A plug-in sensor turret needs a floor that closes its round base and carries the drive. Datum: the turret's axis and the base's lower rim, z = 0.

- Base: 22.6 mm bore. At left and right, sprung hooks need the space beyond 10.7 mm from the axis.
- Gear motor: 6 mm in diameter, 7.0 mm ahead of the axis, front face at z = 3.3, body below, with a 2 mm shaft. The 7.0 mm distance sets the gear mesh, which loads the motor with 0.9 N. The gears turn above z = 4.9.
- Slip ring: 5.5 mm, on the axis, top at z = 0.6, with a 2 mm rotor.
- Circuit board: underside at z = 1.7, cut away to 4.3 mm round the motor's axis, with screws from below 8.2 mm left and right.
- Its plug, 10.2 × 2.5 mm, passes down 7.4 mm behind the axis. Six leads pass 4.4 mm to the left, from 3.9 mm ahead to 3.1 behind.
- Turning vanes: 3.65 mm radius, down to z = 3.4.
- A cup closes the drive from below. Inside it is 10.2 mm wide, from 11.05 mm ahead to 3.8 behind, with front corners of 4.4 mm radius. The turret plugs in with 0.2 mm of play round the cup.

100,000 a year.

Motor and slip ring get their seats in one moulding. Both are formed by the same core, and their distance can't drift in assembly.

The floor is an ABS plate 1.1 mm thick. Its 22.3 mm disc drops freely into the base. Two small crush ribs, in front and behind, take up the play along the line of the gears, the direction that changes the mesh. At 22.56 mm across they would only touch the bore, and a bore a few hundredths wider would leave play. So they measure 22.7 mm across, and the bore's rim squeezes each by 0.05 mm. The sides are cut flat at 10.6 mm for the hooks.

The motor's sleeve grips 5.7 mm of its length and ends in a 1.2 mm roof against its face. The slip ring's sleeve is 3 mm deep. Both have 0.03 mm all round for glue at the top; the core's draft widens this to 0.08 mm at the motor's mouth and 0.06 mm at the slip ring's. Where the motor's sleeve would meet the vanes, it is cut down to z = 2.7. Below the plate the two sleeves just fill the cup's length and so place it lengthwise. Sideways it can slip 0.4 mm either way before its 1.1 mm wall meets the 3.2 mm heads of the floor's screws, more than the 0.2 mm of play it has when the turret plugs in, so a jig must hold it central while its glue sets.

Two low posts carry the board at z = 1.7, with 1.9 mm holes for the screws. Slots let the plug and leads through.

CAD program (build123d, mm):

```python
"""Turret floor. Here z = 0 lies 5 mm above the base's lower rim; ahead is -y, left is +x."""

import math
from build123d import *

WALL = 1.2
RIB = 1.0
DRAFT = 1.0
RIB_DRAFT = 0.6
CLEAR_D = 1.9
BOSS_D = 3.8
GLUE_GAP = 0.03
BASE_R = 12.5
BASE_FOOT = -5
HOOK_BARB = 0.45
GEAR_MODULE = 0.5
PINION_TEETH = 10
WHEEL_TEETH = 18
GEAR_CENTRES = GEAR_MODULE * (PINION_TEETH + WHEEL_TEETH) / 2
GEARMOTOR_D = 6
GEARMOTOR_TOP = -1.7
GEARMOTOR_SHAFT = 2
VANE_R = 3.3
VANE_END = -1.6
SLIP_RING_D = 5.5
SLIP_RING_TOP = -4.4
SLIP_ROTOR_D = 2
TURRET_SCREW_X = 8.2
TURRET_BOARD_Z = -3.3
HEADER_Y = 7.4
HEADER_PITCH = 2.54
HEADER_W = 2.5
TURRET_LEADS = (4.4, -3.9)
LEAD_PITCH = 1.4


def lean(height, draft=DRAFT):
    return abs(height) * math.tan(math.radians(draft))


def outline(corners, inset=0.0):
    """A face through corners (x, y) or (x, y, radius), made smaller all round by inset."""
    if sum(a[0] * b[1] - a[1] * b[0] for a, b in zip(corners, [*corners[1:], corners[0]])) < 0:
        corners = corners[::-1]
    points, moved = [Vector(*c[:2]) for c in corners], []
    for k, point in enumerate(points):
        a, b = (point - points[k - 1]).normalized(), (points[(k + 1) % len(points)] - point).normalized()
        radius = corners[k][2] - inset * math.copysign(1, a.cross(b).Z) if len(corners[k]) > 2 else 0
        moved.append((point + Vector(-a.Y - b.Y, a.X + b.X) * (inset / (1 + a.dot(b))), radius))
    with BuildSketch() as sketch:
        Polygon(*[p for p, _ in moved], align=None)
        for point, radius in moved:
            if radius > 0.1:
                fillet(sketch.vertices().sort_by_distance(point)[0], radius)
    return sketch.face()


def oblong(x0, x1, y0, y1, radius=0.0, inset=0.0):
    return outline([(x0, y0, radius), (x1, y0, radius), (x1, y1, radius), (x0, y1, radius)] if radius else [(x0, y0), (x1, y0), (x1, y1), (x0, y1)], inset)


def drawn(face, start, end, draft=DRAFT, plane=Plane.XY):
    """The face extruded from start to end along the plane's normal, narrowing by the draft."""
    solid = Solid.extrude_taper(face, (0, 0, abs(end - start)), draft) if draft else Solid.extrude(face, (0, 0, abs(end - start)))
    return (solid if end > start else solid.mirror(Plane.XY)).moved(plane.location * Pos(0, 0, start))


def block(x0, x1, y0, y1, root, tip, draft=0.0, plane=Plane.XY):
    """A rib or pocket that has these sizes at its tip and grows toward its root."""
    return drawn(oblong(x0, x1, y0, y1, inset=-lean(tip - root, draft)), root, tip, draft, plane)


def peg(x, y, root, tip, d, draft=RIB_DRAFT, plane=Plane.XY):
    """A boss or cored hole that has the diameter d at its tip and grows toward its root."""
    at = Plane(plane.from_local_coords((x, y, root)), x_dir=plane.x_dir, z_dir=plane.z_dir * math.copysign(1, tip - root))
    return Solid.make_cone(d / 2 + lean(tip - root, draft), d / 2, abs(tip - root), at) if draft else Solid.make_cylinder(d / 2, abs(tip - root), at)


def pair(*shapes):
    """The shapes and their mirror images on the other side."""
    return [*shapes, *[s.mirror(Plane.YZ) for s in shapes]]


def header_block(root, tip, grow=0.0, draft=0.0):
    return block(-2 * HEADER_PITCH - grow, 2 * HEADER_PITCH + grow, HEADER_Y - HEADER_W / 2 - grow, HEADER_Y + HEADER_W / 2 + grow, root, tip, draft)


def floor_seats():
    """For the gear motor and the slip ring."""
    return [peg(0, -GEAR_CENTRES, GEARMOTOR_TOP - 7, GEARMOTOR_TOP, GEARMOTOR_D + 2 * GLUE_GAP, 0.5), peg(0, 0, SLIP_RING_TOP - 4, SLIP_RING_TOP, SLIP_RING_D + 2 * GLUE_GAP, 0.5)]


top, sleeve = BASE_FOOT + 1.1, (-7.4, GEARMOTOR_TOP + WALL)
with BuildPart() as floor:
    with BuildSketch(Plane.XY.offset(BASE_FOOT)):
        Circle(BASE_R - WALL - 0.14)
        with PolarLocations(BASE_R - WALL - 0.45, 2, 90):
            Circle(0.5)  # crush ribs, 0.05 proud of the bore's rim, centre it along the line of the gears
        Rectangle(2 * (BASE_R - WALL - HOOK_BARB - 0.25), 30, mode=Mode.INTERSECT)  # room for the hooks to give
    extrude(amount=top - BASE_FOOT)
    add([peg(0, -GEAR_CENTRES, BASE_FOOT, end, GEARMOTOR_D + 2) for end in sleeve])
    add([peg(0, 0, BASE_FOOT, end, SLIP_RING_D + 2) for end in (sleeve[0], SLIP_RING_TOP + RIB)])
    add(pair(peg(TURRET_SCREW_X, 0, top, TURRET_BOARD_Z, BOSS_D)))
    add([*floor_seats(), peg(0, -GEAR_CENTRES, -9, 0, GEARMOTOR_SHAFT + 1.4, 0), peg(0, 0, -9, 0, SLIP_ROTOR_D + 0.8, 0), *pair(peg(TURRET_SCREW_X, 0, -9, 0, CLEAR_D, 0)), header_block(-9, 0, 0.2),
         block(-5, 5, -VANE_R - 1, 0, 0, VANE_END - 0.7)], mode=Mode.SUBTRACT)
    with BuildSketch(Plane.XY.offset(BASE_FOOT)):
        with Locations((TURRET_LEADS[0], TURRET_LEADS[1] + 2.5 * LEAD_PITCH)):
            SlotCenterToCenter(5 * LEAD_PITCH, 1.1, rotation=90)
    extrude(amount=top - BASE_FOOT, mode=Mode.SUBTRACT)

result = floor.part
```
